Inside a drone's battery socket, two conductors pass 120 A in hover and up to 280 A for seconds; one design must serve both poles, turned half round. Measure x from the socket's centre and height from the deck. The battery's receptacle comes down over the conductor, centred at x = 9 mm; its slot is 14 mm wide, takes a contact 4 mm thick and reaches from 37 to 57 mm high. Four M4 ring terminals bolt on at x = -40 and 33 mm, at heights of 12 and 26 mm; a fifth, for a thin supply lead, shares one of the upper screws. An insulating moulding grips the lower part, under a cover whose roof starts at 33.4 mm. The battery is changed many times a day. Build 8,000 a year.

The contact's section decides the thickness. At 12 × 4 mm, copper carries 120 / 48 = 2.5 A/mm² in hover and 5.8 A/mm² at the short peak. One flat blank can then be both terminal strip and contact, with no joint between them to heat up.

The strip is 87 mm long and 31 mm high, and it stays under the cover's roof. It starts 2 mm above the deck. Four tapped M4 holes take the terminals, and 4 mm of copper gives each screw over five turns of thread.

The blade rises to 55 mm, 2 mm short of the slot's end. Its tip is bevelled by 1.2 mm on each face at 20°, so that it finds the receptacle without scraping its edge. I blank the bar in a press, grind the bevels, and plate it with silver to keep contact resistance low through daily changes.

The part in build123d (millimetres):

```python
"""Bus bar. y up from the deck; its blade is the socket's contact"""

import math
from build123d import *

BUS_T = 4
BUS_TOP = 33
BUS_BLADE_X, BUS_BLADE_W, BUS_BLADE_TOP, BUS_BEVEL, BUS_BEVEL_ANGLE = 9, 12, 55, 1.2, 20
BUS_SCREWS = [(x, z) for x in (-40, 33) for z in (12, 26)]


def tan(angle):
    return math.tan(math.radians(angle))


CUT, KEEP = Mode.SUBTRACT, Mode.INTERSECT


def outline(points, radius=0, plane=Plane.XY):
    with BuildSketch(plane) as sketch:
        Polygon(*points, align=None)
        if radius:
            fillet(sketch.vertices(), radius)
    return sketch.sketch.face()


def pad(face, start, end, draft=0, mode=Mode.ADD, plane=Plane.XY):
    """Extrudes a sketch from one height over the plane to another; it narrows by the draft on its way."""
    face = face if face.normal_at().Z > 0 else -face
    rise = (0, 0, abs(end - start))
    solid = Solid.extrude_taper(face, rise, draft) if draft else Solid.extrude(face, rise)
    add(plane.offset(start).location * (solid if end > start else solid.mirror(Plane.XY)), mode=mode)


def bosses(spots, d, start, end, draft=0, mode=Mode.ADD, plane=Plane.XY):
    """Round bosses, d across at the start; they narrow by the draft toward the end."""
    height, base = abs(end - start), Plane((0, 0, start), z_dir=(0, 0, end - start))
    boss = Solid.make_cone(d / 2, d / 2 - height * tan(draft), height, base) if draft else Solid.make_cylinder(d / 2, height, base)
    add([plane.location * Pos(*spot) * boss for spot in spots], mode=mode)


def holes(spots, d, start, end, draft=0, plane=Plane.XY):
    bosses(spots, d, start, end, draft, CUT, plane)


def bus_bar_outline():
    left, right = BUS_BLADE_X - BUS_BLADE_W / 2, BUS_BLADE_X + BUS_BLADE_W / 2
    return [(-47, 2), (40, 2), (40, BUS_TOP), (right, BUS_TOP), (right, BUS_BLADE_TOP), (left, BUS_BLADE_TOP), (left, BUS_TOP), (-47, BUS_TOP)]


tapped = True

with BuildPart() as bar:
    pad(outline(bus_bar_outline(), 2), 0, BUS_T)
    heel = BUS_BLADE_TOP - BUS_BEVEL / tan(BUS_BEVEL_ANGLE)
    pad(outline([(0, 0), (heel, 0), (BUS_BLADE_TOP, BUS_BEVEL), (BUS_BLADE_TOP, BUS_T - BUS_BEVEL), (heel, BUS_T), (0, BUS_T)]), -50, 50, mode=KEEP, plane=Plane.YZ)
    if tapped:
        holes(BUS_SCREWS, 4, 0, BUS_T)

result = bar.part
```
